A desktop robot arm's shoulder needs a rotating base member, 200 a year, for indoor use with up to 0.18 N m at either joint. From its underside on the vertical axis, the drum below has a ring 55.6 to 57.6 mm across standing 1.6 mm up and a greased land 0.2 mm down, out to 60.4 mm; the base servo's double horn has a 7 mm hub up to 2.5 mm, then arms 1.5 mm thick, 14 mm long to their tip centres and tapering to 4 mm wide there. The shoulder servo's shaft lies level at 30 mm: its case, 11.8 mm wide, reaches 16.3 mm below the shaft and 11.3 mm to each side of the axis, gear domes, 11.6 mm across on the shaft and 5 mm across 6.2 mm below it, project on the drive side, and one tab is screwed 19 mm below the shaft, its face 7.2 mm to the drive side; the set enters from above, inside a swinging fork 32.4 mm wide whose idler cheek needs an M2 pivot screw here.

One PLA print joins the disc and the shoulder bracket. It is printed disc down, so the bed leaves the running face flat.

The disc is 62 mm across and 5 mm thick. Its groove clears the drum's ring by 0.2 mm outside and 0.4 mm above. The horn lies in a recess from the top, at least 0.15 mm clear all round and gripped only by crush ribs, so it has no play and doesn't split the layers.

Two 4 mm plates stand between 11.7 and 15.7 mm from the axis, which leaves the fork 0.5 mm a side. The tall one gives the M2 screw 4 mm of thread and has a 7 mm hole for the driver of the tab screw. The short one stops 4 mm below the shaft, so the servo can drop into its cradle, which has 0.15 mm of play round the domes. A step under the case takes the torque together with the tab screw. Two 6 mm holes pass through the disc.

The part in FreeCAD (millimetres):

```python
"""Turntable."""

import FreeCAD as App
import Part
from FreeCAD import Vector
from math import acos, cos, degrees, radians, sin

SERVO_LENGTH, SERVO_WIDTH, SERVO_SHOULDER, SERVO_TOP = 22.2, 11.8, 22.6, 26.8
SERVO_MID = (SERVO_WIDTH - SERVO_LENGTH) / 2  # middle of the case, from the shaft
TAB_UNDER = 16
TAB_TOP = 18.5
TAB_PITCH = 27.6
TAB_HOLES = (SERVO_MID - TAB_PITCH / 2, SERVO_MID + TAB_PITCH / 2)
DOME_D, SMALL_DOME_D, SMALL_DOME_X = 11.6, 5, 6.2
SPLINE_TOP = 29.5
SEAT_PLAY = 0.4  # a side, round the case where it isn't seated
CRADLE_PLAY = 0.15  # a side, round the gear domes of the shoulder servo
HORN_HUB_D = 7
HORN_TIP_D = 4
HORN_REACH = 14
HORN_ARM = 1.5
HORN_TAPER = (HORN_HUB_D - HORN_TIP_D) / 2 / HORN_REACH  # of each flank
HORN_PLAY, HORN_GRIP = 0.15, 0.05  # a side: the seat's walls stand clear and only its crush ribs are tight, so the horn has no play and doesn't split the print
RIB_D, HUB_RIBS, ARM_RIB_X = 2, 3, 12  # crush ribs round the hub, and on both flanks of an arm, where they carry the torque
PILOT_D = 1.6
TAB_SCREW = 8
PILOT_DEPTH = TAB_SCREW - (TAB_TOP - TAB_UNDER) + 1
LEAD_IN = 0.4  # chamfer on seats and ends
PIVOT_D = 2
PIVOT_GRIP, PIVOT_PILOT_D = 2 * PIVOT_D, 1.7  # it forms its own thread
DRUM_D, DRUM_HEIGHT = 62, 29.5
RIM_WIDTH = 3.2
SPIGOT_WALL, SPIGOT_HEIGHT, SPIGOT_PLAY = 1, 1.6, 0.2  # ring on the rim, which centres the disc by a groove
DISC_GAP, DISC_THICK, DISC_HOLE_D, DISC_HOLE_X, DISC_RECESS = 0.5, 5, 6, 23.5, 15.5
DISC_Z = DRUM_HEIGHT + DISC_GAP
DOME_GAP = 0.2  # the disc stays clear of the base servo
BASE_SERVO_Z = DISC_Z - DOME_GAP - SERVO_TOP
BRACKET_DEPTH, BRACKET_RISE, BRACKET_ACCESS_D, TALL_CORNER, SHORT_CORNER = 20, 25, 7, 8, 3.5
END_R = 7.5
PLATE_IN = SERVO_SHOULDER / 2 + SEAT_PLAY
PLATE_OUT = PLATE_IN + PIVOT_GRIP
SHORT_PLATE_DROP = 4
PITCH_SERVO_Y = SEAT_PLAY - PLATE_IN  # the servo's bottom


def polar(radius, angle):
    return radius * cos(radians(angle)), radius * sin(radians(angle))


def bore(diameter, y, z, depth):
    """A cylinder along the shoulder servo's shaft, from y toward the drive side."""
    return Part.makeCylinder(diameter / 2, depth, Vector(0, y, z), Vector(0, 1, 0))


def horn_outline(reach, play, z):
    """The outline at z of the recess that takes a horn with two tapered arms."""
    root = HORN_HUB_D / 2 + play
    tip, flank = root - HORN_TAPER * reach, degrees(acos(HORN_TAPER))
    up = Vector(0, 0, 1)
    arcs = [
        Part.makeCircle(tip, Vector(reach, 0, z), up, -flank, flank),
        Part.makeCircle(root, Vector(0, 0, z), up, flank, 180 - flank),
        Part.makeCircle(tip, Vector(-reach, 0, z), up, 180 - flank, 180 + flank),
        Part.makeCircle(root, Vector(0, 0, z), up, 180 + flank, 360 - flank),
    ]
    edges = []
    for arc, following in zip(arcs, arcs[1:] + arcs[:1]):
        edges += [arc, Part.makeLine(arc.Vertexes[-1].Point, following.Vertexes[0].Point)]
    return Part.Wire(edges)


def crush_rib(height, x, y, z):
    """A round rib standing on z, with a lead-in at its top."""
    shank = Part.makeCylinder(RIB_D / 2, height - LEAD_IN, Vector(x, y, z))
    end = Part.makeCone(RIB_D / 2, RIB_D / 2 - LEAD_IN, LEAD_IN, Vector(x, y, z + height - LEAD_IN))
    return shank.fuse(end)


def horn_seat(depth, floor, reach):
    """What is cut away for a horn: the recess with its lead-in above z = 0, the hub's hole below, both less their crush ribs."""
    stand_off = RIB_D / 2 - HORN_GRIP  # of a rib's centre, from the horn
    recess = Part.Face(horn_outline(reach, HORN_PLAY, 0)).extrude(Vector(0, 0, depth - LEAD_IN))
    lead_in = Part.makeLoft([horn_outline(reach, flare + HORN_PLAY, depth - LEAD_IN + flare) for flare in (0, LEAD_IN)], True, True)
    hub = Part.makeCylinder(HORN_HUB_D / 2 + HORN_PLAY, floor, Vector(0, 0, -floor))
    seat = recess.fuse(lead_in).fuse(hub).removeSplitter()
    ribs = []
    for i in range(HUB_RIBS):
        x, y = polar(HORN_HUB_D / 2 + stand_off, 180 + i * 360 / HUB_RIBS)
        ribs.append(crush_rib(floor, x, y, -floor))
    rib_y = HORN_HUB_D / 2 - HORN_TAPER * ARM_RIB_X + stand_off
    for x in (-ARM_RIB_X, ARM_RIB_X):
        for y in (-rib_y, rib_y):
            ribs.append(crush_rib(HORN_ARM + LEAD_IN, x, y, 0))
    for rib in ribs:
        seat = seat.cut(rib)
    return seat


def servo_seat(tall, short, depth, drop, access_d):
    """The plates round the shoulder servo, from its axis down by drop. tall carries the pivot, short the cradle and the step that the case stands on."""
    step_y, step_top = PITCH_SERVO_Y + TAB_TOP, SERVO_MID - SERVO_LENGTH / 2
    thick = PLATE_OUT - PLATE_IN
    tall = tall.makeChamfer(LEAD_IN, [e for e in tall.Edges if isinstance(e.Curve, Part.Circle)])

    # the cradle has a little play round both gear domes: it roughly centres the shaft, and backs up step and tab screw against the torque
    r = SMALL_DOME_D / 2 + CRADLE_PLAY
    left, right = Vector(-r, PLATE_IN, -SMALL_DOME_X), Vector(r, PLATE_IN, -SMALL_DOME_X)
    left_top, right_top = Vector(-r, PLATE_IN, 0), Vector(r, PLATE_IN, 0)
    small_dome = Part.Wire([
        Part.makeLine(left_top, left),
        Part.Arc(left, Vector(0, PLATE_IN, -SMALL_DOME_X - r), right).toShape(),
        Part.makeLine(right, right_top),
        Part.makeLine(right_top, left_top),
    ])
    short = short.cut(bore(DOME_D + 2 * CRADLE_PLAY, PLATE_IN, 0, thick))
    short = short.cut(Part.Face(small_dome).extrude(Vector(0, thick, 0)))

    step = Part.makeBox(depth, PLATE_IN - step_y, drop + step_top, Vector(-depth / 2, step_y, -drop))
    step = step.makeChamfer(LEAD_IN, [e for e in step.Edges if e.CenterOfMass.distanceToPoint(Vector(0, step_y, step_top)) < 0.01])
    short = short.fuse(step).removeSplitter()
    short = short.cut(bore(PILOT_D, step_y, TAB_HOLES[0], PILOT_DEPTH))

    tall = tall.cut(bore(PIVOT_PILOT_D, -PLATE_OUT, 0, thick))
    tall = tall.cut(bore(access_d, -PLATE_OUT, TAB_HOLES[0], thick))  # for the tab screw and its driver
    return tall, short


floor = BASE_SERVO_Z + SPLINE_TOP - DISC_Z


def post(top, corner, y):
    """A plate from y outward along +y, with its top corners rounded."""
    thick = PLATE_OUT - PLATE_IN
    plate = Part.makeBox(BRACKET_DEPTH, thick, BRACKET_RISE + top, Vector(-BRACKET_DEPTH / 2, y, -BRACKET_RISE))
    corners = [e for e in plate.Edges if e.BoundBox.ZMin > top - 0.01 and abs(e.Length - thick) < 0.01]
    return plate.makeFillet(corner, corners)


table = Part.makeCylinder(DRUM_D / 2, DISC_THICK)
table = table.makeChamfer(LEAD_IN, [e for e in table.Edges if isinstance(e.Curve, Part.Circle)])

# groove for the drum's spigot
groove_depth = SPIGOT_HEIGHT + SEAT_PLAY
groove = Part.makeCylinder(DRUM_D / 2 - RIM_WIDTH + SPIGOT_WALL + SPIGOT_PLAY, groove_depth)
groove = groove.cut(Part.makeCylinder(DRUM_D / 2 - RIM_WIDTH - LEAD_IN, groove_depth))
table = table.cut(groove)

for x in (-DISC_HOLE_X, DISC_HOLE_X):
    table = table.cut(Part.makeCylinder(DISC_HOLE_D / 2, DISC_THICK, Vector(x, 0, 0)))

table = table.cut(horn_seat(DISC_THICK - floor, floor, DISC_RECESS).translated(Vector(0, 0, floor)))

tall_post = post(END_R, TALL_CORNER, -PLATE_OUT)
short_post = post(-SHORT_PLATE_DROP, SHORT_CORNER, PLATE_IN)
for plate in servo_seat(tall_post, short_post, BRACKET_DEPTH, BRACKET_RISE, BRACKET_ACCESS_D):
    table = table.fuse(plate.translated(Vector(0, 0, DISC_THICK + BRACKET_RISE)))

result = table.removeSplitter()
Part.show(result)
```
